To zero a robot's first axis, a fitter drops a 4 mm feeler pin through a bush in the turning column. It must find a fixed hole below, in one position only. That fixed point is your part.

Datum: the foot's top face, at the centre of a reamed hole 16 mm wide and 12 mm deep made for this piece. The face is as cast and painted, with no machined seat round the hole. The feeler comes down on the same centre line. The column's underside sweeps past 129 mm above the foot. The hole lies 208 mm from the robot's axis. A clumsy fitter may lean on the pin with 50 N sideways, and the zero should not shift by more than 0.02 mm for that. It stands in the open, among dust and splashes. 200 a year.

The target has to come close under the column and stay put, so I make a plain round post, turned from C45 bar.

It stands 124 mm above its seat, which lies 2 mm below the foot's face. That leaves 7 mm under the column. The diameter comes from the sideways push: at 22 mm, 50 N at the top bends it by 50 × 124³ / (3 × 210,000 × 11,500) = 0.013 mm. At 208 mm from the axis that is less than 0.004°.

A spigot of 15.95 mm, 10 mm long, goes into the foot's hole with retaining compound. The 2 mm left under the spigot takes the surplus. The shoulder sets the post upright, but on the foot's cast face it can't: 0.1 mm out of true across its 22 mm leans the top by 0.1 × 124 / 22 = 0.56 mm, and the feeler misses the hole. So I ask the foot's designer for a flat seat, 28 mm wide and 2 mm deep, milled in the same clamping as the hole, which is then reamed 12 mm deep from that seat. The seat stays free of paint and is square to the hole within 0.005 mm across the shoulder. That leaves 0.005 × 124 / 22 = 0.03 mm at the top. The spigot's play can add 0.025 mm, and 0.055 mm is too much for a 4 mm pin in a reamed hole. So the compound sets with the feeler in place, through the bush and into the post. The same play then lets the post shift 0.025 mm the right way, which leaves under 0.01 mm, and the feeler finds the hole.

The 4 mm hole on top is 8 mm deep, reamed in a jig that locates on the spigot, so that it is true to the foot's hole. The post is blackened, as paint would spoil the fits. Blackening alone doesn't stop rust, so the post is oiled once it is bonded in, and the bare seat round it too. Left open, the hole would catch dust and splashes, so a push-in plastic plug shuts it between uses. Its head is at most 3 mm high and passes 4 mm under the column.

CAD program (FreeCAD, mm):

```python
"""Gauge post."""

import FreeCAD as App
import Part
from FreeCAD import Vector

LEAD_IN = 0.5
BOND = 0.05  # play of a round seat that is filled with retaining compound
FEELER = 4
GAUGE_POST_D = 22
GAUGE_POST_HEIGHT = 124  # from the foot's milled seat, 2 below its face
GAUGE_POST_SEAT = (16, 12)  # the foot's reamed hole: diameter, and depth from the milled seat

foot = 2 - GAUGE_POST_SEAT[1]
seat = Part.makeCylinder((GAUGE_POST_SEAT[0] - BOND) / 2, -foot, Vector(0, 0, foot))
low_edge = [e for e in seat.Edges if isinstance(e.Curve, Part.Circle) and e.CenterOfMass.z < foot / 2]
seat = seat.makeChamfer(0.3, low_edge)

post = Part.makeCylinder(GAUGE_POST_D / 2, GAUGE_POST_HEIGHT)
post = post.makeChamfer(LEAD_IN, [e for e in post.Edges if isinstance(e.Curve, Part.Circle)])

ream = Part.makeCylinder(FEELER / 2, 8, Vector(0, 0, GAUGE_POST_HEIGHT - 8))

result = post.fuse(seat).removeSplitter().cut(ream)
Part.show(result)
```
